A drone's flight controller hangs under the frame on a small shelf. Datum: the middle of the four hanging points, in plan.

1. The shelf hangs on four round spacers, 6 mm across and threaded M3, at (±24, ±21) mm. Screws enter them from below.
2. The controller measures 39 x 54 x 17 mm and weighs 42 g. Its centre is at (0, 3) mm.
3. It stands on four adhesive foam pads, 10 mm square, at 13 mm each side of its centre and 20 mm fore and aft of it. They keep vibration from its gyros.
4. Plugs enter on all four sides, so nothing may rise round it. The plug nearest a spacer on each flank is centred at y = 15 mm, is 4.6 mm wide along y and stands out 4 mm.
5. Damp air, -10 to +40 °C.
6. 300 a year.

Nothing may rise beside the controller, so the shelf is a flat plate. The load is 42 g, and foam does the damping, so the plate only has to be flat and stiff enough to hold four pads level. Phenolic laminate 2.5 mm thick does that and does not mind damp. It is routed from sheet, with no tool to make.

The outline is 57 x 54 mm. That leaves 4.5 mm from the screws' centres to the side edges and 6 mm to the ends. The two pads at y = 23 mm hang 1 mm over the edge. The spacers' inner sides lie at 21 mm and the controller's flank at 19.5 mm, so it can move 1.5 mm sideways on its foam before it touches. Toward +y it has only 0.7 mm: the flank plugs at y = 15 mm end at 17.3 mm, and the spacers begin at 18 mm. The holes are 3.4 mm, for M3. A window of 14 x 36 mm runs down the middle, 1 mm clear of the pads on each side.

CAD program (FreeCAD, mm):

```python
"""Controller tray."""

import FreeCAD as App
import Part
from FreeCAD import Vector

M3_CLEAR = 3.4
PLATE_T = 1.5
TRAY = (57, 54)
TRAY_T = 2.5
TRAY_Y = -103
TRAY_SCREWS = [(x, y) for x in (-24, 24) for y in (-82, -124)]
TRAY_HOLES = {M3_CLEAR: [(x, y - TRAY_Y) for x, y in TRAY_SCREWS]}


def rounded_plate(length, width, radius, thick):
    box = Part.makeBox(length, width, thick, Vector(-length / 2, -width / 2, 0))
    corners = [e for e in box.Edges if e.BoundBox.ZLength > thick / 2]
    return box.makeFillet(radius, corners)


def drilled_plate(outline, holes, thick=PLATE_T):
    plate = outline
    for d, places in holes.items():
        for x, y in places:
            plate = plate.cut(Part.makeCylinder(d / 2, thick + 2, Vector(x, y, -1)))
    return plate


outline = rounded_plate(*TRAY, 4, TRAY_T).cut(rounded_plate(14, 36, 5, TRAY_T))

result = drilled_plate(outline, TRAY_HOLES, TRAY_T)
Part.show(result)
```
